- For each pole of an 80 A breaker, 300,000 a year in all: the link between the heater strap of the overload release and the outgoing cable lug.
- Datum: terminal screw axis on the base's seat; x inward, z up.
- Lug: M8 screw, nut held in the base below.
- Base: seat 15.3 mm wide, narrowing from x -6.7 to 12.3 mm at x -8.4; M3 screw from below at x 9.7.
- Heater: nickel silver, 10 mm wide. Its end hangs down from z 18 to z 8, with its free face at x 13.7, looking inward. Above that the heater crosses over at z 16.5.
- Magnet yoke: its nearest face is at x 17.
- Cover: a wall comes down to z 2.9 between x 9.9 and 11.8.
- 80 A for hours, and fault current until the breaker clears.

The lug lies flat and the heater's end hangs upright, so the terminal is a plain L. It is copper ETP, 15 x 2.5 mm, which carries 80/37.5 = 2.1 A/mm² away from the holes. A progressive die blanks and bends it.

The upright stands with its outer face at x 13.7, against the heater. It rises to z 14, which gives a brazed lap of 6 x 10 mm and stays 2.5 mm below the heater's crossing. Its inner face, at x 16.2, leaves 0.8 mm to the magnet yoke.

The bend has a 2 mm inside radius and starts at x 11.7. The pad is therefore still flat under the cover's wall, with 0.4 mm between them.

An 8.4 mm hole passes the M8 screw. The 2.5 mm tapping hole for the M3 screw from below ends 0.75 mm from the bend, which would pull it oval, so it is drilled and tapped after bending. The thread is cut straight into the 2.5 mm copper, so that joint needs no nut. Silver plating keeps the lug joint's resistance low.

The model, in build123d:

```python
"""Load terminal. The origin is the brief's datum, but x points outward here: the brief's x 13.7 is x -13.7."""

from build123d import *

PITCH = 30
TERMINAL_X = 66
PAD_W = 15
PAD_END = 8.5
LUG_HOLE = 8.4
STRAP_T, STRAP_R = 2.5, 2
PAD_SCREW_X = 56.3
LOAD_RUN, LOAD_RISE = 13.7, 14
PAD = [(PAD_END - 2, -PAD_W / 2, 1.5), (PAD_END, -5.8, 1.2), (PAD_END, 5.8, 1.2), (PAD_END - 2, PAD_W / 2, 1.5)]
PAD_HOLES = [(0, 0, LUG_HOLE), (PAD_SCREW_X - TERMINAL_X, 0, 3)]
CUT = Mode.SUBTRACT


def sketch(corners, holes=()):
    area = sum(a[0] * b[1] - a[1] * b[0] for a, b in zip(corners, [*corners[1:], corners[0]]))
    with BuildSketch() as s:
        Polygon(*[c[:2] for c in corners[::1 if area > 0 else -1]], align=None)
        for x, y, *r in corners:
            if any(r):
                fillet(s.vertices().sort_by_distance((x, y, 0))[0], r[0])
        for x, y, d in holes:
            with Locations((x, y)):
                Circle(d / 2, mode=CUT)
    return s.sketch


def across(corners, width, holes=(), y=0, mode=Mode.ADD):
    """A side view (x, z), extruded both ways from y."""
    return extrude(Plane.XZ.offset(-y) * sketch(corners, holes), width / 2, both=True, mode=mode)


t, r = STRAP_T, STRAP_R
with BuildPart() as p:
    across([(10, 0), (10, t), (-LOAD_RUN, t, r), (-LOAD_RUN, LOAD_RISE), (-LOAD_RUN - t, LOAD_RISE), (-LOAD_RUN - t, 0, r + t)], PITCH)
    extrude(sketch([(-20, -PAD_W / 2), *PAD, (-20, PAD_W / 2)], PAD_HOLES), 20, both=True, mode=Mode.INTERSECT)

result = p.part
```
